- A floor-cleaning robot carries a detergent bottle that users lift out from above. This part makes a dry well for it inside the clean-water tank.
- Bottle: 67 mm in diameter, 284 mm to its shoulder, with a 20 mm cap above. It stands upright on a separate floor disc that closes the part's lower end.
- Datum: the tank's top face, of 6 mm polyethylene. The bottle's foot stands 294.5 mm below it. The part passes through a round hole in this face and must be watertight there.
- Room in the tank allows up to 82 mm across.
- Water may rise to 110 mm above the bottle's foot if the tank is overfilled.
- Spilt detergent must not reach the water.
- Yearly need: 1,500.

A round bottle in a round hole calls for a tube. Because the tank is polyethylene, I take HDPE pipe: it welds to the tank's top and to the floor disc, and both joints are then tight without seals.

Pipe of 75 mm with a 3 mm wall has a bore of 69 mm. That leaves 1 mm round the bottle, so it slides in freely yet stands upright, and it fits the 82 mm of room.

The tube is sawn to 296.5 mm. It starts at the bottle's foot and ends 2 mm above the tank's top, which gives the weld an edge to run along and keeps drips on the deck from running in. The bottle's shoulder stays 12.5 mm below the rim, and the cap stands 7.5 mm above it for the fingers.

Water outside reaches at most 110 mm, about 1.1 kPa, which is nothing for this wall.

CAD program (OpenSCAD, mm):

```openscad
// Bottle sleeve. z = 0 is its lower end, at the bottle's foot, 294.5 below the tank's top face.

$fn = 96;

HOOD_LINE = [[-129, 900], [-127, 848], [-96, 826], [214, 826], [219, 900]];  // seam of the hood, the lid over the tank: x, and height above the floor
SEAT_Z = HOOD_LINE[2][1] - 1.5;  // the tank's top face, above the floor
SLEEVE = [75, 3];
SLEEVE_Z = [530, SEAT_Z + 2];
eps = 0.01;

module tube(size, length) {
    difference() {
        cylinder(d = size[0], h = length);
        translate([0, 0, -eps])
            cylinder(d = size[0] - 2 * size[1], h = length + 2 * eps);
    }
}

tube(SLEEVE, SLEEVE_Z[1] - SLEEVE_Z[0]);
```
